Below the screen of a fold-down console lid is a strip with buttons and sockets. This panel surrounds them and holds the circuit board. 2,000 a year.

Datum: lid centre line x, hinge line y, lid's back z (mm). The steel bezel lies on z 21 to 22, opening 210 x 29, y 1 to 30. The board's top is at z 5.6; 3 mm screws come through it from behind at (-80, 23), (-28, 23), (53, 23) and (100, 25).

To pass through: five 12 mm buttons at x -62, -39, -16, 7, 38, y 10, with 14 mm flanges whose tops are at z 16 and caps ending at z 20.4; a 3 mm lamp (38, 21); USB socket 13.1 x 5.7 (68, 10); jack 12.5 x 13 (85, 12); slide switch knob 2 x 2, moving 2 mm along x with (98, 10) at mid-travel.

Keys take a few newtons. Flame class V-0.

Bosses, walls and nine openings in one piece point to injection moulding, and the flame class to ABS V-0.

The panel is a shallow tray. Its 2 mm floor lies from z 16.5 to 18.5, which leaves 0.5 mm over the button flanges and lets the caps stand 1.9 mm out. They still end 1.6 mm behind the bezel's face, so shutting the lid cannot press them. A rim about 2 mm thick rises from the floor to the bezel's back and frames the opening.

Four bosses, 6 mm at the tip, run 10.9 mm down to the board. The screws from behind cut their threads in 2.5 mm pilots and clamp board and panel together, close to the row of keys.

Button holes are 12.6 mm, and the sockets have 0.3 mm all round. The knob's opening is 6.6 x 3.6 mm. The rim's outside and the bosses have 1 degree of draft.

The part in OpenSCAD (millimetres):

```openscad
/* Control panel. */

$fn = 96;
eps = 0.01;

SHEET = 1;
PCB = 1.6;
BOSS = 6;
PILOT = 2.5;
DRAFT = 1;
SLOPE = tan(DRAFT);
USB = [13.1, 5.7];
LID_T = 22;
FACE = LID_T - SHEET;
STRIP_X = 105;
STRIP_Y = [1, 30];
STRIP_Z = 18.5;
WALL = 2;
MENU_Y = 10;
MENU_X = [-62, -39, -16, 7, 38];
MENU_D = 12;
MENU_LAMP = [38, 21];
MENU_USB_X = 68;
JACK = [85, 12];
JACK_SIZE = [12.5, 13];
UPGRADE_X = 98;
CONTROL_Z = 4;
CONTROL_SCREWS = [[-80, 23], [-28, 23], [53, 23], [100, 25]];

middle = (STRIP_Y[0] + STRIP_Y[1]) / 2;
high = STRIP_Y[1] - STRIP_Y[0];
under = STRIP_Z - WALL;
corner = 2;

// Upright cones that start at height z.
module cones(points, z, r1, r2, height) {
    for (p = points)
        translate([p[0], p[1], z])
            cylinder(r1 = r1, r2 = r2, h = height);
}

// Screw bosses that stand on a wall at root and reach to end.
module bosses(points, root, end) {
    length = root - end + eps;
    cones(points, end, BOSS / 2, BOSS / 2 + length * SLOPE, length);
}

// Tapered pilot holes that open at end.
module pilots(points, end, depth) {
    cones(points, end - eps, PILOT / 2 + 0.55 * eps * SLOPE,
          PILOT / 2 - 0.55 * depth * SLOPE, depth + eps);
}

module holes(points, d) {
    for (p = points)
        translate([p[0], p[1], under - eps])
            cylinder(d = d, h = FACE - under + 2 * eps);
}

module window(point, size) {
    translate([point[0], point[1], (under + FACE) / 2])
        cube([size[0] + 0.6, size[1] + 0.6, FACE - under + 2 * eps], center = true);
}

// Drafted block with rounded corners.
module outline() {
    x = STRIP_X + WALL + 0.2 - corner;
    y = high / 2 + WALL + 0.2 - corner;
    height = FACE - under;
    translate([0, middle, 0])
        hull()
            cones([[-x, -y], [x, -y], [x, y], [-x, y]],
                  under, corner, corner - height * SLOPE, height);
}

module panel() {
    difference() {
        union() {
            outline();
            bosses(CONTROL_SCREWS, under, CONTROL_Z + PCB);
        }
        translate([-STRIP_X, STRIP_Y[0], STRIP_Z])
            cube([2 * STRIP_X, high, FACE - STRIP_Z + eps]);
        pilots(CONTROL_SCREWS, CONTROL_Z + PCB, under - CONTROL_Z - PCB);
        holes([for (x = MENU_X) [x, MENU_Y]], MENU_D + 0.6);
        holes([MENU_LAMP], 3.4);
        window([MENU_USB_X, MENU_Y], USB);
        window(JACK, JACK_SIZE);
        window([UPGRADE_X, MENU_Y], [6, 3]);
    }
}

panel();
```
